- Holds one rotor of a racing quadcopter, spaces its two decks and stands on the ground. 8,000 a year.
- Datum: rotor axis; u outward, w across, z up from the ground.
- Motor: underside at z 26, 27.9 mm across, M3 threads on diagonals of 16 and 19 mm. A 7 mm clip hangs below it. Its base has four windows, radius 6.8 to 12.3; the leads use the inward one.
- Propeller: sweeps a radius of 70 mm, lowest at z 46.
- Lower deck: top at z 18.5; 3.2 mm holes at u -95.5, w ±8.6; 2.5 mm holes at u -95.5 and -113, w 0. Keep its solder pads at u -107.5, w ±5 free.
- Upper deck: underside at z 50.5; 3.2 mm holes at u -100, w ±8.6. It is 2 mm thick and ends at u -95.1.
- Speed controller, 35 x 13 x 3.7 mm on a 1.2 mm board, needs the rotor's air. Touch only its bare ends.
- Load at the axis: 12 N up, 0.125 N m.
- Hard landings, damp grass.

At 8,000 a year a mould pays, and glass-filled nylon gives a tough, stiff arm. Two side walls joined by cross ribs leave the middle open above and below. Air reaches the controller, and the mould opens along z without slides.

The slimmest section, 41 mm from the axis, has two walls about 2 mm thick and 13.9 mm high. At 12 N it sees about 4 MPa.

The controller lies between the inner rib's underside at z 27.5 and a shelf at z 22.3. That leaves 2 mm above and below its 1.2 mm board for cushions.

Three keys on the motor pad enter the free windows, so the motor fits only with its leads inward. An 8 mm hole clears the clip. At the root, a narrow heel passes between the solder pads and carries two 2.4 mm pegs for the lower deck. Four 4 mm holes take threaded inserts. Two feet reach the ground just inward of the rotor axis.

The part in build123d (millimetres):

```python
"""Arm."""

from math import cos, radians, sin, sqrt, tan
from build123d import *

DECK_Z = 18.5  # upper face of the power board
PLATE_GAP = 32
ROOF_Z = DECK_Z + PLATE_GAP
PAD_Z = 26
TOP_T = 2
UPPER_SCREW_U, LOWER_SCREW_U, SCREW_W = -100, -95.5, 8.6
RIB_Z = 27.5  # underside of the cross ribs
PAD_T, PAD_R, TIP_U = 4, 15, 14.7
PAD_UNDER = PAD_Z - PAD_T
SKIRT_H, SKIRT_R = 2.5, 12.8
ROOT_SLANT = [(-104.6, 36), (-99.6, RIB_Z)]
HORN = [(-93.4, ROOF_Z + TOP_T), (-94.5, ROOF_Z + TOP_T), (-94.9, ROOF_Z)]  # on each wall, just outward of the upper deck's edge
ARM_PROFILE = [(-104.6, ROOF_Z), *ROOT_SLANT, (-98, DECK_Z), (-91.5, DECK_Z), (-87, 21), (-50, 20), (-10, 9.5), (-6.5, 0), (-1.5, 0), (4, 18), (7.5, 21),
               (7.5, PAD_Z), (-17, PAD_Z), (-28, 28.5), (-34, 31.5), (-41, 31.5), (-46, 35), (-62, 41), (-68, 39.5), (-72, 40.5), (-90.5, 49), *HORN]
FLANK = [(UPPER_SCREW_U, 12.3, RIB_Z), (-91, 12.3, RIB_Z), (-68, 12.3, 38), (-50, 12, 21.5), (-33, 12.1, 17), (-15, 13.2, PAD_UNDER), (0, 14.6, PAD_UNDER), (8, 12, PAD_UNDER)]
BAY = [(-106, 9.5, RIB_Z), (-32, 9.5, RIB_Z), (-15, 10.4, PAD_UNDER), (9, 11, PAD_UNDER)]
FLANK_DRAFT, DRAFT = 3, 1
SHUT_OFF = 4  # lean of the faces on which the halves of a mould shut
POST_R = 3.6
RIBS = [(-62, 40.5), (-34, 31)]  # u, top
RIB_T, RIB_FILLET = 2.4, 1
INSERT_D = 4
INSERT_HOLE = 5
UPPER_CORE, LOWER_CORE, CORE_D = 17, 7.5, 3.4
MOTOR_HOLES = [(8, 45), (9.5, 135), (8, 225), (9.5, 315)]  # radius and bearing: the 16 x 19 M3 motor cross
MOTOR_SCREW_HOLE, SHAFT_RELIEF = 3.3, 8
KEY_R, KEY_H, KEY_PLAY, KEY_BEARINGS = 10, 1.2, 0.1, (-90, 0, 90)  # in the three windows of the motor's base that its leads leave free
HEEL_U, HEEL_W, HEEL_SLOPE = -113, 3.4, [(-115, 21), (-98, RIB_Z)]
PEG_US, PEG_HOLE, PEG_PLAY, PEG_L = (LOWER_SCREW_U, HEEL_U), 2.5, 0.1, 1.4  # into the power board
SHELF_U, SHELF_L, SHELF_T, SHELF_HALF = -39.1, 5, 2, 9.7  # under the speed controller's outer end
BELL_D = 27.9
LEAD_IN = 0.3
WINDOW_R, SPOKE_W, WINDOW_CORNER = (6.8, 12.3), 6, 1.6
ESC_BOARD = 1.2
CUSHION_T = 2  # foam tape at both bare ends of the board
ESC_Z = RIB_Z - CUSHION_T  # upper face of its board
SHELF_Z = ESC_Z - ESC_BOARD - CUSHION_T
UP = (Align.CENTER, Align.CENTER, Align.MIN)
DOWN = (Align.CENTER, Align.CENTER, Align.MAX)


def polar(radius, angle):
    return radius * cos(radians(angle)), radius * sin(radians(angle))


def both_sides(half):
    """A closed outline from its half at positive x."""
    return half + [(-x, y) for x, y in reversed(half)]


def slot_sketch(start, end, width):
    with BuildSketch(mode=Mode.PRIVATE) as slot:
        SlotCenterPoint(((start[0] + end[0]) / 2, (start[1] + end[1]) / 2), end, width)
    return slot.sketch


def half_section(points):
    """The section of a turned piece, as (radius, z)."""
    with BuildSketch(Plane.XZ, mode=Mode.PRIVATE) as section:
        Polygon(*points, align=None)
    return section.sketch


def creased_section(u, half, crease, draft):
    """A section across the arm that leans in (out, if the draft is negative) above and below its crease."""
    low, high, lean = -1, ROOF_Z + TOP_T + 1, tan(radians(draft))
    with BuildSketch(Plane.YZ.offset(u), mode=Mode.PRIVATE) as section:
        Polygon(*both_sides([(half - lean * (crease - low), low), (half, crease), (half - lean * (high - crease), high)]), align=None)
    return section.sketch


def over_shelf():
    """The room above the shelf: its sides have the walls' draft, and the mould's halves shut on its ends."""
    with BuildPart(mode=Mode.PRIVATE) as room:
        for rise in (0, RIBS[0][1] - SHELF_Z):
            with BuildSketch(Plane.XY.offset(SHELF_Z + rise)):
                with Locations((SHELF_U, 0)):
                    Rectangle(SHELF_L + 2 * rise * tan(radians(SHUT_OFF)), 2 * (SHELF_HALF + rise * tan(radians(DRAFT))))
        loft(ruled=True)
    return room.part


def motor_key_sketch():
    with BuildSketch(mode=Mode.PRIVATE) as key:
        add(base_window_sketch())
        offset(amount=-KEY_PLAY)
        Circle(KEY_R, mode=Mode.INTERSECT)
    return key.sketch


def base_window_sketch():
    """The cooling window on +x, between two spokes."""
    with BuildSketch(mode=Mode.PRIVATE) as window:
        Circle(WINDOW_R[1])
        Circle(WINDOW_R[0], mode=Mode.SUBTRACT)
        with Locations((SPOKE_W / sqrt(2), 0)):
            Rectangle(BELL_D, BELL_D, rotation=-45, align=Align.MIN, mode=Mode.INTERSECT)
        fillet(window.vertices(), WINDOW_CORNER)
    return window.sketch


lean = tan(radians(DRAFT))
post_foot = POST_R + lean * (ROOF_Z - RIB_Z)
with BuildPart() as arm:
    # two faceted walls and the posts of the upper screws
    loft([creased_section(*row, FLANK_DRAFT) for row in FLANK], ruled=True)
    loft([creased_section(*row, -DRAFT) for row in BAY], ruled=True, mode=Mode.SUBTRACT)
    with Locations((UPPER_SCREW_U, SCREW_W, RIB_Z), (UPPER_SCREW_U, -SCREW_W, RIB_Z)):
        Cone(post_foot, POST_R, ROOF_Z - RIB_Z, align=UP)
    # cross ribs, rounded into the walls
    for u, top in RIBS:
        with BuildSketch(Plane.XY.offset(RIB_Z)):
            with Locations((u, 0)):
                Rectangle(RIB_T + 2 * RIB_FILLET, 2 * (BAY[0][1] + 1.5))
                with GridLocations(RIB_T + 4 * RIB_FILLET, 1, 2, 1):
                    RectangleRounded(4 * RIB_FILLET, 2 * (BAY[0][1] + 0.1), RIB_FILLET, mode=Mode.SUBTRACT)
        extrude(amount=top - RIB_Z, taper=DRAFT)
    with BuildSketch(Plane.XZ):  # the side outline with its feet
        Polygon(*ARM_PROFILE, align=None)
    extrude(amount=PAD_R + 1, both=True, mode=Mode.INTERSECT)
    # bosses of the lower screws and the web between them
    with Locations((LOWER_SCREW_U, SCREW_W, DECK_Z), (LOWER_SCREW_U, -SCREW_W, DECK_Z)):
        Cone(POST_R, POST_R + lean * (RIB_Z - DECK_Z), RIB_Z - DECK_Z, align=UP)
    with BuildSketch(Plane.XY.offset(RIB_Z)):
        with Locations((LOWER_SCREW_U, 0)):
            Rectangle(RIB_T, 2 * SCREW_W)
    extrude(amount=DECK_Z - RIB_Z, taper=DRAFT)
    # the heel lies between the two solder pads; its pegs place the arm on the power board
    with BuildPart() as heel:
        with BuildSketch(Plane.XY.offset(RIB_Z)):
            add(slot_sketch((LOWER_SCREW_U, 0), (HEEL_U, 0), HEEL_W))
        extrude(amount=RIB_Z - DECK_Z, dir=(0, 0, -1), taper=DRAFT)
        with BuildSketch(Plane.XZ):
            Polygon(*HEEL_SLOPE, (HEEL_SLOPE[0][0], RIB_Z), align=None)
        extrude(amount=HEEL_W, both=True, mode=Mode.SUBTRACT)
        with Locations(*[(u, 0, DECK_Z) for u in PEG_US]):
            Cylinder((PEG_HOLE - PEG_PLAY) / 2, PEG_L, align=DOWN)
        chamfer(heel.edges().group_by(Axis.Z)[0], LEAD_IN)
    # shelf for the speed controller
    with Locations((SHELF_U, 0, SHELF_Z)):
        Box(SHELF_L, 2 * SHELF_HALF, SHELF_T, align=DOWN)
    add(over_shelf(), mode=Mode.SUBTRACT)
    # motor pad with a skirt round the screw heads
    revolve(half_section([(SHAFT_RELIEF / 2, PAD_UNDER), (SKIRT_R, PAD_UNDER), (SKIRT_R + 0.2, PAD_UNDER - SKIRT_H), (PAD_R - 0.6, PAD_UNDER - SKIRT_H),
                          (PAD_R, PAD_UNDER), (PAD_R - lean * PAD_T, PAD_Z), (SHAFT_RELIEF / 2 + 0.1, PAD_Z)]), Axis.Z)
    with BuildSketch(Plane.XZ):  # the flat at the tip, where the gate is cut off
        Polygon((TIP_U - lean * SKIRT_H, PAD_UNDER - SKIRT_H), (TIP_U, PAD_UNDER), (TIP_U - lean * PAD_T, PAD_Z), (PAD_R + 1, PAD_Z), (PAD_R + 1, PAD_UNDER - SKIRT_H), align=None)
    extrude(amount=PAD_R, both=True, mode=Mode.SUBTRACT)
    with Locations(*[(*polar(*hole), PAD_UNDER) for hole in MOTOR_HOLES]):
        Cone(MOTOR_SCREW_HOLE / 2, MOTOR_SCREW_HOLE / 2 + lean * PAD_T, PAD_T, align=UP, mode=Mode.SUBTRACT)
    # keys that centre the motor and let it sit only with its leads inward
    with BuildSketch(Plane.XY.offset(PAD_Z)):
        with Locations(*[Rot(0, 0, bearing) for bearing in KEY_BEARINGS]):
            add(motor_key_sketch())
    extrude(amount=KEY_H)
    chamfer(arm.edges().filter_by_position(Axis.Z, PAD_Z + KEY_H - 0.01, PAD_Z + KEY_H + 0.01).filter_by_position(Axis.X, -KEY_R, PAD_R), LEAD_IN)
    # insert holes, cored on beyond the screws' tips
    for u, z, turn, depth in ((UPPER_SCREW_U, ROOF_Z, 180, UPPER_CORE), (LOWER_SCREW_U, DECK_Z, 0, LOWER_CORE)):
        with Locations(*[Location((u, w, z), (turn, 0, 0)) for w in (SCREW_W, -SCREW_W)]):
            Cylinder(INSERT_D / 2, INSERT_HOLE, align=UP, mode=Mode.SUBTRACT)
            Cone(INSERT_D / 2 + LEAD_IN, INSERT_D / 2, LEAD_IN, align=UP, mode=Mode.SUBTRACT)
            Cone(CORE_D / 2, CORE_D / 2 - lean * depth * 0.6, depth, align=UP, mode=Mode.SUBTRACT)

result = arm.part
```
